This is the left outer wall of a chest of drawers. It stands on two feet and carries one end of four drawers and of the top. Measure from the lower front corner of its inner face.

- The top rests at a height of 800 mm. It has 5 mm holes 12 mm deep at 70 and 312 mm back, and 7.8 mm holes 10 mm deep at 102 and 280 mm, all 7.5 mm outside the inner face.
- The bottom panel is 15 mm thick and butts against the inner face, flush below. Its end has 8 mm bores 34 mm deep, leading to cams, at 70 and 312 mm, and 8 mm dowel holes at 102 and 280 mm.
- Four drawer rails take 6.3 x 13 mm Euro screws 37, 165 and 293 mm back, at heights of 39, 239, 439 and 639 mm.
- Drawer fronts shut against the front edge. The back panel starts at 382 mm.

An open drawer presses its rail down with 160 N near the front. It's for a dry bedroom, 20,000 a year.

Since the outer face is on show, every joint has to work from the inner face or the ends. I choose 15 mm MDF, 800 x 382 mm, sawn, routed, bored and painted white. At 15 mm the top's holes fall on the middle of the upper end.

That joint uses cam fittings. Bolts in the top pass down 8 mm bores to 15 mm cams, whose centres lie 34 mm below the end. The cam bores are 12.2 mm deep and leave 2.8 mm of board, so nothing breaks through. Dowel holes 8 mm wide and 22 mm deep stand beside them.

At the foot the arrangement reverses, because the cams are in the bottom panel. Here the side has 5 mm bolt holes and tight 7.8 mm dowel holes, 7.5 mm up. The twelve rail holes are 5 mm wide and 12 mm deep, so they share the bolt holes' drill and depth.

The model, in FreeCAD:

```python
"""Left side, lying with its inner face up on z = 0. From the lower front corner, x runs to the back and y to the top."""

import FreeCAD as App
import Part
from FreeCAD import Vector

DEPTH = 400
BOARD = 15
THIN = 3  # back and drawer bottoms
ROWS, PITCH = 4, 200
SIDE_H, SIDE_D = ROWS * PITCH, DEPTH - BOARD - THIN
CAM_Y, DOWEL_Y = (70, SIDE_D - 70), (102, SIDE_D - 102)  # behind the front edges
RUNNER_H = 24
RUNNER_UNDER = 3
RAIL_HOLES = (37, 165, 293)
BOX_UP = 30  # box above the front's lower edge
CAM_D, CAM_BACK = 15, 34  # cam fitting 15 with bolt 34
CAM_H = 12
CAM_BORE = (CAM_D, CAM_H + 0.2)
CROSS_BORE, BOLT_HOLE = (8, CAM_BACK), (5, 12)  # the cross bore ends at the cam's centre, and clears the bolt's head
DOWEL_D = 8
DOWEL_FACE, DOWEL_EDGE = (DOWEL_D - 0.2, 10), (DOWEL_D, 22)  # a dowel is tapped tight into the face, and is a push fit in the edge
SYSTEM_HOLE = (5, 12)  # Euro screws 6.3 x 13


def row(depths, height, z=0):
    return [Vector(d, height, z) for d in depths]


def rail_holes(depths):
    return [p for k in range(ROWS) for p in row(depths, k * PITCH + BOX_UP - RUNNER_UNDER + RUNNER_H / 2)]


def drill(points, size, direction):
    diameter, depth = size
    return [Part.makeCylinder(diameter / 2, depth, p, direction) for p in points]


into_face = Vector(0, 0, -1)
into_top_edge = Vector(0, -1, 0)

# the joint with the top
holes = drill(row(CAM_Y, SIDE_H - CAM_BACK), CAM_BORE, into_face)
holes += drill(row(CAM_Y, SIDE_H, -BOARD / 2), CROSS_BORE, into_top_edge)
holes += drill(row(DOWEL_Y, SIDE_H, -BOARD / 2), DOWEL_EDGE, into_top_edge)
# the joint with the bottom
holes += drill(row(CAM_Y, BOARD / 2), BOLT_HOLE, into_face)
holes += drill(row(DOWEL_Y, BOARD / 2), DOWEL_FACE, into_face)
# the drawer runners
holes += drill(rail_holes(RAIL_HOLES), SYSTEM_HOLE, into_face)

side = Part.makeBox(SIDE_D, SIDE_H, BOARD, Vector(0, 0, -BOARD)).cut(holes)

result = side
Part.show(result)
```
